Operators read a logger tablet on top of a field robot, and it needs a mount on the plastic hood. The datum is the point on the hood's flat top under the tablet's centre; x runs along the tablet.

- Tablet: 244 x 140 x 28 mm, 1.1 kg, with four M4 threads on a 75 mm square in its back.
- Hood: four M4 threads at x ±138, y ±55, backed by a metal plate. At each, a rubber washer 12 mm across lies between foot and hood and keeps rain out; it is 1.6 mm thick when squeezed.
- An antenna mast's foot begins at y +77 and must stay clear.
- A hand may push the tablet sideways with 100 N.
- The screen faces up. The tablet's lead leaves at one short end.
- Rain and sun; ten a year.

Two hole patterns at different heights call for a small table. I fold it from one piece of 2 mm 5052-H32, so there is nothing to weld, and powder-coat it against the weather.

The top is 252 x 146 mm over its bends, with four 4.5 mm holes on the 75 mm square. It just carries the tablet's outline and ends 4 mm short of the mast's foot. The long edges fold down 16 mm in all and keep the top from sagging.

The short edges fold down as legs, then out as feet, whose 4.5 mm holes lie at ±138 and ±55. The whole cradle is 55 mm high.

A push of 100 N along x is the hard case, because it bends the legs across their thin side. Each takes 50 N over 51 mm, or 2.6 N m, on 138 x 2 mm: 28 MPa, against a yield of about 190.

CAD program (build123d, mm):

```python
"""Tablet cradle. The origin lies on the underside of its top, 53 mm above the underside of its feet
and, with the washers under them, 54.6 mm above the datum on the hood."""

from build123d import *

CLEAR = {3: 3.4, 4: 4.5, 6: 6.6, 8: 9}  # clearance holes by thread
EDGE_BREAK = 0.3  # for flanges with brushed edges; the cradle has none
VESA = 75
CRADLE, CRADLE_T, CRADLE_LIP, CRADLE_FOOT, CRADLE_SCREWS = (252, 146, 55), 2, 12, 19, (276, 110)
OUTWARD = (Align.CENTER, Align.MIN)


def corners(length, width, x=0, y=0):
    return [(x + i * length / 2, y + k * width / 2) for i in (-1, 1) for k in (-1, 1)]


def holes(d, *points):
    """Round holes in the sketch that is being drawn."""
    add([Face(Wire.make_circle(d / 2)).moved(Pos(*p)) for p in points], mode=Mode.SUBTRACT)


def bend(panel, a, b, angle, t, radius=None):
    """Adds a bend to the edge a-b of a sheet that lies left of it on panel, and gives the plane of the flange,
    whose y runs on away from the bend. A positive angle folds up."""
    radius = radius or t
    p, q, up = panel.from_local_coords(a), panel.from_local_coords(b), panel.z_dir
    along = (q - p).normalized()
    axis = Axis(p + up * (t + radius if angle > 0 else -radius), -along if angle > 0 else along)
    add(Solid.revolve(Face(Wire.make_polygon([p, q, q + up * t, p + up * t])), abs(angle), axis))
    middle = axis.position + ((p + q) / 2 - axis.position).rotate(Axis((0, 0, 0), axis.direction), abs(angle))
    return Plane(origin=middle, x_dir=-along, z_dir=up.rotate(Axis((0, 0, 0), axis.direction), abs(angle)))


def flange(plane, width, length, t, d=0, at=(), brushed=False):
    with BuildSketch(plane) as leg:
        Rectangle(width, length, align=OUTWARD)
        if at:
            holes(d, *at)
    plate = extrude(leg.sketch, t, mode=Mode.PRIVATE)
    if brushed:  # on its three free sides
        plate = plate.chamfer(EDGE_BREAK, None, [e for e in cut_edges(plate, t) if plane.to_local_coords(e.center()).Y > t])
    add(plate)


def cut_edges(sheet, t):
    """Where the two faces of a folded sheet meet its cut outline and its windows."""
    sides = {}
    for face in sheet.faces():
        for edge in face.edges().filter_by(lambda e: not e.is_closed):
            sides.setdefault(edge, []).append(face.normal_at(edge @ 0.5))
    return [edge for edge, normals in sides.items() if len(normals) == 2 and edge.length > t + 0.1 and abs(normals[0].dot(normals[1])) < 0.5]


t = CRADLE_T
a, b, leg = CRADLE[0] / 2 - 2 * t, CRADLE[1] / 2 - 2 * t, CRADLE[2] - 4 * t
with BuildPart() as cradle:
    with BuildSketch():
        Rectangle(2 * a, 2 * b)
        holes(CLEAR[4], *corners(VESA, VESA))  # VESA 75
    extrude(amount=t)
    for s in (-1, 1):
        flange(bend(Plane.XY, (s * a, s * b), (-s * a, s * b), -90, t), 2 * a, CRADLE_LIP, t)
        end = bend(Plane.XY, (s * a, -s * b), (s * a, s * b), -90, t)
        flange(end, 2 * b, leg, t)
        foot = bend(end, (b, leg), (-b, leg), 90, t)
        flange(foot, 2 * b, CRADLE_FOOT, t, CLEAR[4], [(k * CRADLE_SCREWS[1] / 2, (CRADLE_SCREWS[0] - CRADLE[0]) / 2 - t) for k in (-1, 1)])

result = cradle.part
```
